Where each motor tube of the drone ends, a bracket must tie it to the hull and carry a foot. Crews should be able to change it in the field with a screwdriver.

Use the craft axis and floor as datum, with x outward along the tube.

- Tube: 10 mm across, axis z = 22.5, ends at x = 154. It must be gripped, and pulls up with 20 N.
- Hull: flat underside at z = 29, with M3 threads above it at x = 164, y = ±17. A grille's rim, radius 152.7 to 156.2, rests on the bracket's top at the same height.
- Foot: a stick-on foam buffer, 25 mm across, centred on x = 170, top at z = 25.

A landing on one foot gives 230 N, and the foam then closes by 14 mm, so stay above z = 14. It stands in dust and rubble. Four per craft, 200 a year.

Hull and foot leave 4 mm between them, and a plate fills it. I print the bracket in PA12 powder with the plate level, so that bending runs along the layers.

The foot pushes midway between two screws 34 mm apart: 230 x 34 / 4 = 1,955 N mm. Over a section about 33 x 4 mm that is 22 MPa; local peaks are estimated at 34, against some 45 for the material. A 1.5 mm lip round the foam keeps it from sliding off.

The tube enters a 10.1 mm blind socket, 12 mm deep. Its first 8 mm are slit along the side and cut free from the rest, so one screw through a lug draws them shut. The blind end stays whole and ties the socket to the plate. It can't spring open, and powder prints stray by some 0.2 mm, more than the tube's 0.1 mm of play: as printed, a socket may be too tight. So I have each one reamed to 10.1 mm over its full depth, and tried on a tube before it goes out. This takes a machine reamer, as a hand reamer's long taper stops short in a blind socket, and then one ground square at the tip, as even a machine reamer's bevel leaves about the last millimetre tight, and the tube needs all 12. The socket's underside is at z = 16, 2 mm clear in the worst landing. Three screws free the whole bracket.

CAD program (build123d, mm):

```python
"""Leg. A stiff bracket that clamps a motor tube, holds it to the hull and seats a foot. It comes off by its three screws."""

from build123d import *

BELLY_Z = 29
CLEAR_M3 = 3.4
PILOT_29 = 2.3
TUBE_D = 10
TUBE_SEAT = 10.25
TUBE_X = (6, 154)
TUBE_Z = 22.5
SOCKET_W = 13
LEG_X, LEG_W, LEG_T, LEG_SCREWS = 142, 18, 4, [(164, -17), (164, 17)]
LEG_SEAT, LEG_SLIT, LEG_JAW_X, LEG_CLAMP, LEG_CLAMP_Z = 10.1, 1, 150, (146, 8.5), 19
FOOT_X, FOOT_D, FOOT_H = 170, 25, BELLY_Z - LEG_T
ON_BASE = (Align.CENTER, Align.CENTER, Align.MIN)
HANGING = (Align.CENTER, Align.CENTER, Align.MAX)
CUT = Mode.SUBTRACT


def level(z):
    return Plane.XY.offset(z)


def station(x):
    return Plane.YZ.offset(x)


def span(xs, ys, radius=0, mode=Mode.ADD):
    """A rectangle between two pairs of limits, in the open sketch."""
    with Locations((sum(xs) / 2, sum(ys) / 2)):
        size = abs(xs[1] - xs[0]), abs(ys[1] - ys[0])
        RectangleRounded(*size, radius, mode=mode) if radius else Rectangle(*size, mode=mode)


def both(half):
    return -half, half


def tube_socket(plane, depth, seat=TUBE_SEAT):
    """Cuts a seat for a motor tube, with its lead-in, in the open part."""
    with Locations(plane):
        Cylinder(seat / 2, depth, align=ON_BASE, mode=CUT)
        Cone(seat / 2 + 0.4, seat / 2, 0.4, align=ON_BASE, mode=CUT)


OUT = (1, 0, 0)


def aim(point, way):
    """A place at point, whose z axis points that way."""
    return Plane(point, z_dir=way).location


end = FOOT_X - FOOT_D / 2 - 0.5
with BuildPart() as leg:
    with BuildSketch(level(BELLY_Z)):
        with Locations((LEG_SCREWS[0][0], 0)):
            SlotCenterToCenter(LEG_SCREWS[1][1] - LEG_SCREWS[0][1], 10, rotation=90)
        with Locations((FOOT_X, 0)):
            Circle(FOOT_D / 2 + 1.2)
        span((LEG_JAW_X + LEG_SLIT, FOOT_X), both(LEG_W / 2))
        with Locations(*LEG_SCREWS):
            Circle(CLEAR_M3 / 2, mode=CUT)
    extrude(amount=-LEG_T)
    with BuildSketch(level(FOOT_H)):
        with Locations((FOOT_X, 0)):
            Circle(FOOT_D / 2 + 1.2)
            Circle(FOOT_D / 2 + 0.2, mode=CUT)
    extrude(amount=-1.5)
    with BuildSketch(station(LEG_X)):
        with Locations((0, TUBE_Z)):
            Circle(SOCKET_W / 2)
        span(both(SOCKET_W / 2), (TUBE_Z, BELLY_Z))
    extrude(amount=end - LEG_X)
    # the clamp: a lug, slit along the tube and freed from the blind end of the seat
    with BuildSketch(level(BELLY_Z)):
        span((LEG_X, LEG_JAW_X), (0, LEG_CLAMP[1] + 3.5), 2)
    extrude(amount=LEG_CLAMP_Z - BELLY_Z)
    # after printing, ream the seat to LEG_SEAT over its full depth, and try it on a tube
    tube_socket(aim((LEG_X, 0, TUBE_Z), OUT), TUBE_X[1] - LEG_X, LEG_SEAT)
    with BuildSketch(level(TUBE_Z + LEG_SLIT / 2)):
        span((LEG_X, LEG_JAW_X), (0, LEG_W))
    extrude(amount=-LEG_SLIT, mode=CUT)
    with BuildSketch(level(TUBE_Z + LEG_SLIT / 2)):
        span((LEG_JAW_X, LEG_JAW_X + LEG_SLIT), (-TUBE_D / 4, LEG_W))
    extrude(amount=-TUBE_D, mode=CUT)
    with Locations((*LEG_CLAMP, TUBE_Z)):
        Cylinder(PILOT_29 / 2, BELLY_Z - TUBE_Z, align=ON_BASE, mode=CUT)
        Cylinder(1.6, TUBE_Z - LEG_CLAMP_Z, align=HANGING, mode=CUT)

result = leg.part
```
